The body of a servo motor holds the stator between two 130 mm square end shields, takes 24 N m of peak torque and sheds 110 W in coolant mist; 6,000 are needed a year. Measured back from the front joint, a steel stack 122.1 mm across lies from 17 to 67 mm, the front shield offers a 125 mm bore 6.5 mm deep, and the rear shield's 123 mm spigot enters 6 mm at 103 mm; each shield has four M6 screws, at (35, 58) mm from the axis and every quarter turn on. On top sit a 41 mm square terminal block centred at 60 mm, with four M3 screws on a 29.4 mm square and an M4 earth screw 13.4 mm to one side, and an oblong rubber bush, 20 mm crosswise by 10 mm, at 72.3 mm with a 1 mm lip, while 13 mm screw heads must pass along the corners, 72.5 mm from the axis.

Everything outside runs straight from end to end, so I extrude it in 6063-T6, which conducts heat well and needs only a cheap die. The corners are notched to a floor 65 mm from the axis, which clears the screw heads by 0.9 mm. Eight 5 mm ports come with the profile; four are tapped M6 at both ends, so nothing is drilled for them.

The 118 mm extruded bore is opened to 122 mm for the stack, and what remains in front is its shoulder. That gives a 0.1 mm shrink fit, which hot aluminium outgrows, so three grooves 4 mm wide and 0.15 mm deep hold adhesive: about 800 N m at 3 MPa, against 24 N m. The rear bore of 123 mm lets the stack pass. The front end is turned to a spigot with an O-ring groove.

Under the terminal block a square is milled 0.3 mm deep, through the powder coat, so that block and earth terminal touch bare metal. A recess takes the bush's lip flush. The four M3 holes break through into the bore, so their screws are set in thread-locker, which keeps the mist out.

CAD program (FreeCAD, mm):

```python
"""Housing. z = 0 is the joint with the front shield, and z runs forward.

CORE_Z, POWER_Z and LEAD_SLOT_Z count from the motor's mounting face, FRONT_L ahead of that joint."""

import math
import FreeCAD as App
import Part
from FreeCAD import Vector

LEAD_IN = 0.5
TAP_DRILL = {3: 2.5, 4: 3.3, 6: 5}
CORD_GROOVE_W = 2
CORD_GROOVE_DEEP = 1.15
FLANGE = 130
FRONT_L, HOUSING_L = 15, 103
FLAT, STEP, EDGE_R, ROOT_R = 42, 50, 2.5, 1  # half a flat's width, and where the corner's floor meets its steps
SEAM = 0.5  # chamfer round the rear end
TIE_X, TIE_Y = 35, 58  # the shield screws, turned like a pinwheel
TIE_SCREWS = [(TIE_X, TIE_Y), (-TIE_Y, TIE_X), (-TIE_X, -TIE_Y), (TIE_Y, -TIE_X)]
TIE_TAP_DEEP = 16
EXTRUDED_BORE, FRONT_REGISTER, REAR_REGISTER = 118, 125, 123
SPIGOT_L = 6
SPIGOT_PLAY = 0.04
SEAT_RELIEF = (2, 0.3)  # width and depth of the groove at the stator's shoulder
GLUE_GROOVES, GLUE_GROOVE_STEP, GLUE_GROOVE_W, GLUE_GROOVE_DEEP = 3, 13, 4, 0.15  # in the stator's seat
BLOCK_SEAT_W, BLOCK_SEAT_R, BLOCK_SEAT_DEEP = 41.6, 4, 0.3  # milled through the coat, for the earth terminal and the block's feet
SEAT_Y = FLANGE / 2 - BLOCK_SEAT_DEEP
LEAD_SLOT_Z, LEAD_SLOT_L, LEAD_SLOT_W = -87.3, 20, 10
BUSH_LIP = 1
EARTH_X = 13.4
CORE_Z, SHEET, SHEETS = -32, 0.5, 100
CORE_L = SHEET * SHEETS
CORE_END_Z = CORE_Z - CORE_L
STATOR_D = 122
POWER_Z = -75
SHELL_HOLES = 29.4


def polar(r, degrees):
    return r * math.cos(math.radians(degrees)), r * math.sin(math.radians(degrees))


def turned(point, degrees):
    return polar(math.hypot(*point), math.degrees(math.atan2(point[1], point[0])) + degrees)


def upward(y, z):
    """The placement of a connector seat, y above the axis; its own y points rearward."""
    return App.Placement(Vector(0, y, z), App.Rotation(Vector(1, 0, 0), -90))


def revolved(*points):
    """A solid of (radius, z) points, revolved about z."""
    section = [Vector(r, 0, z) for r, z in points]
    return Part.Face(Part.makePolygon(section + section[:1])).revolve(Vector(0, 0, 0), Vector(0, 0, 1), 360)


def housing_corners():
    """The housing's outline as (x, y, corner radius)."""
    corner = [((FLANGE / 2, FLAT), EDGE_R), ((STEP, FLAT), ROOT_R), ((FLAT, STEP), ROOT_R), ((FLAT, FLANGE / 2), EDGE_R)]
    return [(*turned(point, 90 * k), r) for k in range(4) for point, r in corner]


def rounded_outline(corners):
    """A face of (x, y, corner radius) points."""
    points = [Vector(x, y, 0) for x, y, r in corners]
    arcs = []
    for k, (x, y, r) in enumerate(corners):
        point = points[k]
        back = (points[k - 1] - point).normalize()
        ahead = (points[(k + 1) % len(points)] - point).normalize()
        half = back.getAngle(ahead) / 2
        reach = r / math.tan(half)
        middle = point + (back + ahead).normalize() * (r / math.sin(half) - r)
        arcs.append((point + back * reach, middle, point + ahead * reach))
    edges = []
    for k, arc in enumerate(arcs):
        edges.append(Part.LineSegment(arcs[k - 1][2], arc[0]).toShape())
        edges.append(Part.Arc(*arc).toShape())
    return Part.Face(Part.Wire(edges))


def slot(length, width):
    """A face with round ends, along x."""
    r = width / 2
    x = length / 2 - r
    return Part.Face(Part.Wire([
        Part.LineSegment(Vector(-x, -r, 0), Vector(x, -r, 0)).toShape(),
        Part.Arc(Vector(x, -r, 0), Vector(x + r, 0, 0), Vector(x, r, 0)).toShape(),
        Part.LineSegment(Vector(x, r, 0), Vector(-x, r, 0)).toShape(),
        Part.Arc(Vector(-x, r, 0), Vector(-x - r, 0, 0), Vector(-x, -r, 0)).toShape(),
    ]))


def spigot_line(register, z, way):
    """A spigot with its O-ring groove, from the shoulder at z to the chamfered end, as (radius, z) points."""
    r, near = (register - SPIGOT_PLAY) / 2, (SPIGOT_L - CORD_GROOVE_W) / 2
    line = [(r, 0), (r, near), (r - CORD_GROOVE_DEEP, near), (r - CORD_GROOVE_DEEP, near + CORD_GROOVE_W), (r, near + CORD_GROOVE_W), (r, SPIGOT_L - LEAD_IN), (r - LEAD_IN, SPIGOT_L)]
    return [(radius, z + way * along) for radius, along in line]


def screw_ports():
    """The profile has eight ports; four are tapped at both ends."""
    return TIE_SCREWS + [(-x, y) for x, y in TIE_SCREWS]


def housing_bore_line():
    """From the rear end to the stator's shoulder; the joint with the front shield is z = 0."""
    register, seat = REAR_REGISTER / 2, STATOR_D / 2
    return [(register + LEAD_IN, -HOUSING_L), (register, 1.5 - HOUSING_L), (register, CORE_END_Z + FRONT_L - 2), (seat, CORE_END_Z + FRONT_L), (seat, CORE_Z + FRONT_L),
            (EXTRUDED_BORE / 2 - 1, CORE_Z + FRONT_L)]


def seat_grooves():
    """The relief at the stator's shoulder and the grooves for its adhesive: rear flank, width, depth."""
    middles = [CORE_Z - CORE_L / 2 + GLUE_GROOVE_STEP * (k - (GLUE_GROOVES - 1) / 2) for k in range(GLUE_GROOVES)]
    return [*[(z - GLUE_GROOVE_W / 2, GLUE_GROOVE_W, GLUE_GROOVE_DEEP) for z in middles], (CORE_Z - SEAT_RELIEF[0], *SEAT_RELIEF)]


rear = Vector(0, 0, -HOUSING_L)
full_l = HOUSING_L + SPIGOT_L
housing = rounded_outline(housing_corners()).translated(rear).extrude(Vector(0, 0, full_l))
housing = housing.makeChamfer(SEAM, [e for e in housing.Edges if abs(e.CenterOfMass.z + HOUSING_L) < 1e-4])
housing = housing.cut(Part.makeCylinder(EXTRUDED_BORE / 2, full_l, rear))
for x, y in screw_ports():
    housing = housing.cut(Part.makeCylinder(TAP_DRILL[6] / 2, full_l, Vector(x, y, -HOUSING_L)))
housing = housing.cut(revolved(*housing_bore_line(), (EXTRUDED_BORE / 2 - 1, -HOUSING_L)))
housing = housing.cut(revolved(*spigot_line(FRONT_REGISTER, 0, 1), (FLANGE, SPIGOT_L), (FLANGE, 0)))
for z, wide, deep in seat_grooves():
    housing = housing.cut(Part.makeCylinder(STATOR_D / 2 + deep, wide, Vector(0, 0, z + FRONT_L)))
for x, y in TIE_SCREWS:
    for z in (-TIE_TAP_DEEP, -HOUSING_L):
        housing = housing.cut(Part.makeCylinder(6 / 2, TIE_TAP_DEEP, Vector(x, y, z)))

seat = upward(SEAT_Y, POWER_Z + FRONT_L).toMatrix()
w = BLOCK_SEAT_W / 2
block_seat = rounded_outline([(x, y, BLOCK_SEAT_R) for x, y in ((-w, -w), (w, -w), (w, w), (-w, w))])
housing = housing.cut(block_seat.extrude(Vector(0, 0, BLOCK_SEAT_DEEP)).transformed(seat))
holes = [(x, y, 3 / 2) for x in (-SHELL_HOLES / 2, SHELL_HOLES / 2) for y in (-SHELL_HOLES / 2, SHELL_HOLES / 2)]
holes.append((EARTH_X, 0, 4 / 2))
for x, y, r in holes:
    housing = housing.cut(Part.makeCylinder(r, 10, Vector(x, y, -10)).transformed(seat))

lead = upward(SEAT_Y, LEAD_SLOT_Z + FRONT_L).toMatrix()
housing = housing.cut(slot(LEAD_SLOT_L, LEAD_SLOT_W).extrude(Vector(0, 0, -10)).transformed(lead))
bush_seat = slot(LEAD_SLOT_L + 2 * BUSH_LIP, LEAD_SLOT_W + 2 * BUSH_LIP)
housing = housing.cut(bush_seat.extrude(Vector(0, 0, -BUSH_LIP)).transformed(lead))

result = housing.removeSplitter()
Part.show(result)
```
